A racing quadcopter stands on this part before the start, and the pilot takes it off by hand at each battery change. Heights z run from the ground.

- Fuselage: meets the tail at z = 46, 56.4 mm across. Beside each battery face it is open at least 24 mm wide, out to a 50.8 mm circle, with a track there 53.8 mm across the floors, z = 65.8 to 69.2. Entry slots lie 9 degrees before the face's middle, three 4 mm wide and one 7.4 mm; the locked ends lie 9 degrees past it. Angles run anticlockwise seen from above, from +x, where the face with the 7.4 mm slot lies; the battery's 38 mm lie along x. Two marks on the fuselage's lower edge, at 36 and 54 degrees, stand for open and locked. Ramps lead to 3.8 mm of flat land in each track, past a detent in the three narrow ones.
- Battery 38 x 33 mm with 3 mm corners, lower end at z = 41. It stays still while the tail turns.
- It presses down with 15 N at rest and 25 N more at full thrust.
- Its leads and a mated plug pair, 15.6 x 8 x 24 mm, hang below it.
- Cooling air leaves downward.
- The aircraft, centre of mass near z = 100, must stand on a 5 degree slope.
- Make 200 a year, to survive 60 °C in a parked car.

A foot 41 mm across tips at about atan(20.6/100) = 12 degrees, twice the slope asked. Above it the 1.6 mm skin narrows, then widens to the fuselage. The foot is open for the air.

It is printed in PETG, standing on the foot. The two shelves under the battery grow from the wall on 45 degree corbels, so they need no supports. The lugs' flat undersides overhang by 1.5 mm; they print without supports too, but may sag, and are then trimmed flat to the lug's 3 mm height, to run in the 3.4 mm track. A 22.6 mm slot between the shelves passes leads and plugs, and a 49.4 mm well lets the tail turn round the battery's corners.

Four tongues, 12 mm wide and 2.4 mm thick, reach up to z = 72; the three with narrow lugs spring inward at the fuselage's detents. The tapered noses centre the tail first. One lug is 7 mm wide, the others 3.6 mm, so it enters one way only. The full 40 N on about 19 mm² of land is 2.1 MPa, little even for a print. A mark at the seam shows its position.

The part in OpenSCAD (millimetres):

```openscad
// Tail.

$fn = 96;

TAIL_SEAM = 46;
SEAM_RADIUS = 28.2;
SEAM_SLOPE = 0.14;
TAIL_SKIN = [[20.6, 0], [19.8, 8], [19.5, 17], [21.3, 26], [25.4, 36], [SEAM_RADIUS, TAIL_SEAM]];
SKIN_STEPS = 6;  // straight pieces between two points of the skin
SHELL_WALL = 1.6;
PRINT_PLAY = 0.2;
BATTERY = [38, 33, 76];
BAY_TOP = 127;
PLATE_THICKNESS = 3;
PAD_THICKNESS = 10;
PAD_SQUEEZE = 3;
BATTERY_Z = BAY_TOP - PLATE_THICKNESS - PAD_THICKNESS + PAD_SQUEEZE - BATTERY[2];  // the pack stands out of the bay, so fingers can draw it
SOCKET_RADIUS = 25.4;
TONGUE_THICKNESS = 2.4;
TONGUE_WIDTH = 12;
TONGUE_TOP = 72;
LUG_LEAD_IN = 0.4;
TONGUE_NOSE = 3;  // the noses centre the tail before its lugs meet their slots
TONGUE_TAPER = 1.4;
BAYONET_TURN = 18;
BAYONET_LUG = 3.6;
KEY_LUG = 7;
LUG_HEIGHT = 3;
LUG_PROUD = 1.5;
BAYONET_LUGS = [[0, KEY_LUG], [90, BAYONET_LUG], [180, BAYONET_LUG], [270, BAYONET_LUG]];  // angles and widths: the tail goes on one way only
BAYONET_TOP = TONGUE_TOP - TONGUE_NOSE;
TICK = [0.5, 1.2, 4];  // depth, width and length of the index mark at the seam
TICK_ANGLE = 45;
WELL_RADIUS = 24.7;  // the tail turns round the pack's end; its leads and plugs pass through the slot
FLOOR_SLOT = 22.6;
FLOOR_EDGE = 2;

tongue_out = SOCKET_RADIUS - PRINT_PLAY;
tongue_in = tongue_out - TONGUE_THICKNESS;
home = BAYONET_TURN / 2;

// The skin line is a smooth cubic spline, with set tangents at its ends
last = len(TAIL_SKIN) - 1;
chords = [for (i = [0:last - 1]) norm(TAIL_SKIN[i + 1] - TAIL_SKIN[i])];
slopes = [for (i = [0:last - 1]) (TAIL_SKIN[i + 1] - TAIL_SKIN[i]) / chords[i]];

// Tangents that make the curvature continuous, found by repeated relaxation
function relaxed(t, rounds = 40) = rounds == 0 ? t : relaxed([
    for (i = [0:last])
        i == 0 || i == last ? t[i] :
        (3 * (chords[i] * slopes[i - 1] + chords[i - 1] * slopes[i])
            - chords[i] * t[i - 1] - chords[i - 1] * t[i + 1])
            / (2 * (chords[i - 1] + chords[i]))
], rounds - 1);

tangents = relaxed([
    for (i = [0:last]) i == 0 ? [-SEAM_SLOPE, 1] : i == last ? [SEAM_SLOPE, 1] : slopes[i]
]);

function between(i, u) =
    TAIL_SKIN[i] * (1 + 2 * u) * pow(1 - u, 2)
    + TAIL_SKIN[i + 1] * u * u * (3 - 2 * u)
    + chords[i] * (tangents[i] * u * pow(1 - u, 2) - tangents[i + 1] * u * u * (1 - u));

skin = concat(
    [for (i = [0:last - 1], k = [0:SKIN_STEPS - 1]) between(i, k / SKIN_STEPS)],
    [TAIL_SKIN[last]]
);

function half_angle(width, radius = SOCKET_RADIUS) = width / 2 / radius * 180 / PI;

// Half the section of the room inside a wall.
module profile(wall) {
    polygon(concat([for (p = skin) p - [wall, 0]], [[0, TAIL_SEAM], [0, 0]]));
}

// Part of a ring about z, to both sides of an angle; lead_in is the width and height of a chamfer on its upper outer edge.
module sector(inner, outer, bottom, top, middle, half, lead_in) {
    reach = 2 * outer;
    intersection() {
        rotate_extrude()
            polygon([
                [inner, bottom], [outer, bottom],
                [outer, top - lead_in[1]], [outer - lead_in[0], top],
                [inner, top]
            ]);
        rotate([0, 0, middle])
            translate([0, 0, bottom - 1])
                linear_extrude(top - bottom + 2)
                    polygon([
                        [0, 0],
                        reach * [cos(half), -sin(half)],
                        reach * [cos(half), sin(half)]
                    ]);
    }
}

// An index mark across the tail's seam.
module tick(angle) {
    rotate([0, 0, TICK_ANGLE + angle])
        translate([SEAM_RADIUS - TICK[0], 0, TAIL_SEAM])
            rotate([0, atan(SEAM_SLOPE), 0])
                translate([0, -TICK[1] / 2, -TICK[2]])
                    cube([2, TICK[1], 2 * TICK[2]]);
}

module wall() {
    rotate_extrude() {
        polygon(concat(
            skin,
            [for (i = [len(skin) - 1:-1:0]) skin[i] - [SHELL_WALL, 0]]
        ));
        polygon([
            [WELL_RADIUS, TAIL_SEAM], [WELL_RADIUS, BATTERY_Z],
            [tongue_in, BATTERY_Z], [tongue_in, BATTERY_Z - 1],
            [tongue_out, BATTERY_Z - 1 - TONGUE_THICKNESS],
            [SEAM_RADIUS - SHELL_WALL / 2, TAIL_SEAM]
        ]);
    }
}

module shelf_side() {
    edge = FLOOR_SLOT / 2;
    corbel = SEAM_RADIUS - FLOOR_SLOT / 2;
    round = FLOOR_EDGE / 2;
    hull() {
        translate([edge + round, BATTERY_Z - round])
            circle(round);
        polygon([
            [edge, BATTERY_Z - FLOOR_EDGE],
            [SEAM_RADIUS, BATTERY_Z - FLOOR_EDGE - corbel],
            [SEAM_RADIUS, BATTERY_Z]
        ]);
    }
}

// two flat shelves on corbels carry the pack
module floor_shelves() {
    intersection() {
        rotate([0, 0, home])
            rotate([90, 0, 0])
                linear_extrude(2 * SEAM_RADIUS, center = true) {
                    shelf_side();
                    mirror([1, 0]) shelf_side();
                }
        rotate_extrude()
            profile(SHELL_WALL / 2);
    }
}

difference() {
    union() {
        wall();
        floor_shelves();
        // Four springy tongues, each with a bayonet lug
        for (lug = BAYONET_LUGS) {
            middle = lug[0] + home;
            sector(tongue_in, tongue_out, BATTERY_Z, TONGUE_TOP,
                middle, half_angle(TONGUE_WIDTH), [TONGUE_TAPER, TONGUE_NOSE]);
            sector(tongue_in, tongue_out + LUG_PROUD, BAYONET_TOP - LUG_HEIGHT, BAYONET_TOP,
                middle, half_angle(lug[1]), [LUG_LEAD_IN, LUG_LEAD_IN]);
        }
    }
    tick(home);
}
```
